The sole of a spring foot for a 125 kg prosthesis wearer needs a flexible link between toe and heel. Along the foot from the ankle's centre line, toes negative: two toe prongs, each 9 mm wide and centred 17.5 mm either side of the middle, lie flat from −147 to −127 and take M4 countersunk screws at −140.7. A foam heel block, 25 mm wide, is bonded on from 13.6 to 44.5. The rubber shell holds both ends, under a tongue ahead of −145 and a ledge behind 44.5. On a stair edge the full 1,225 N may press up midway. Nothing may stand out below; it gets wet. Yearly: 2,000.

The stair edge sizes this leaf. Between prongs and heel block it spans 140 mm, so 1,225 N in the middle makes at most 1,225 × 140 / 4 = 43 N·m. At the waist, 20 mm wide and 4 mm thick, that is 43,000 / 53.3 = about 800 MPa. Spring steel hardened to 50 HRC and peened takes about 1,000 pulsating.

The leaf is flat. It is laser-cut, drilled and countersunk while soft, then hardened between plates to keep it straight, peened and painted.

The toe pad is 48 mm wide to reach under both prongs, with 4.5 mm holes sunk from below so that the screw heads lie flush. The heel is 26 mm wide, just more than the foam block. The ends run on to −158 and 51, which puts 13 mm under the shell's tongue and 6.5 mm under its ledge. Generous radii join the widths, so no notch sits beside the waist.

CAD program (build123d, mm):

```python
"""Base spring."""

import math
from build123d import *

def sin(degrees):
    return math.sin(math.radians(degrees))


def cos(degrees):
    return math.cos(math.radians(degrees))


INSOLE_Z = 4
SINK_M4 = 8.96
SPRING_X = 8.5
SPRING_TOP = 150
SHIM_T = 0.5
BASE_T = 4
FORE_T = 6
FORE_R, FORE_BEND, FORE_STEM, FORE_TOE = 68, 72, 46, 20
FORE_SLOPE = (SPRING_TOP - FORE_STEM - INSOLE_Z - BASE_T - FORE_T / 2 - (FORE_R + FORE_T / 2)) / cos(FORE_BEND)
FORE_LEAF = (FORE_STEM, (FORE_R, FORE_BEND), FORE_SLOPE, (FORE_R, 90 - FORE_BEND), FORE_TOE)
FORE_TOE_W = 44
FORE_SPLIT = 26
BASE_SIDE = ((-158, 24, 10), (-124, 24, 6), (-112, 10, 20), (2, 10, 20), (13, 13, 20), (51, 13, 10))
BASE = (*[(x, -y, r) for x, y, r in BASE_SIDE], *BASE_SIDE[::-1])
TOE_SCREW_BACK = 6
TOE_SCREW_Y = (FORE_TOE_W + FORE_SPLIT) / 4
TOE_HOLE = 4.5


def outline(corners, plane=Plane.XZ):
    """A polygon; a third number rounds that corner."""
    with BuildSketch(plane, mode=Mode.PRIVATE) as shape:
        Polygon(*[c[:2] for c in corners], align=None)
        for x, y, radius in (c for c in corners if len(c) > 2):
            fillet(shape.vertices().sort_by_distance((x, y, 0))[0], radius)
    return shape.sketch


def peg(at, way, d, length):
    return Solid.make_cylinder(d / 2, length, Plane(at, z_dir=way))


def hole(at, way, d, depth, sink=0):
    """A hole in the piece being built; sink is the diameter of a 90 degree countersink."""
    add(peg(at, way, d, depth), mode=Mode.SUBTRACT)
    if sink:
        add(Solid.make_cone(sink / 2, d / 2, (sink - d) / 2, Plane(at, z_dir=way)), mode=Mode.SUBTRACT)


def leaf_stations(x, thickness, steps):
    """(x, z, heading) on a leaf's middle line at the start, middle and end of each straight and bend. Heading 0 is down."""
    stations = [(x + thickness / 2, SPRING_TOP, 0)]
    for step in steps:
        for _ in range(2):
            x, z, h = stations[-1]
            turn = step[1] / 2 if isinstance(step, tuple) else 0
            chord = (2 * step[0] + thickness) * sin(abs(turn) / 2) if turn else step / 2
            stations.append((x - chord * sin(h + turn / 2), z - chord * cos(h + turn / 2), h + turn))
    return stations


FORE_X = SPRING_X + SHIM_T
FORE_STATIONS = leaf_stations(FORE_X, FORE_T, FORE_LEAF)
TOE_SCREW_X = FORE_STATIONS[-1][0] + TOE_SCREW_BACK

with BuildPart() as spring:
    extrude(outline(BASE, Plane.XY), BASE_T, dir=(0, 0, 1))
    for side in (1, -1):
        hole((TOE_SCREW_X, side * TOE_SCREW_Y, 0), (0, 0, 1), TOE_HOLE, BASE_T, sink=SINK_M4)

result = spring.part
```
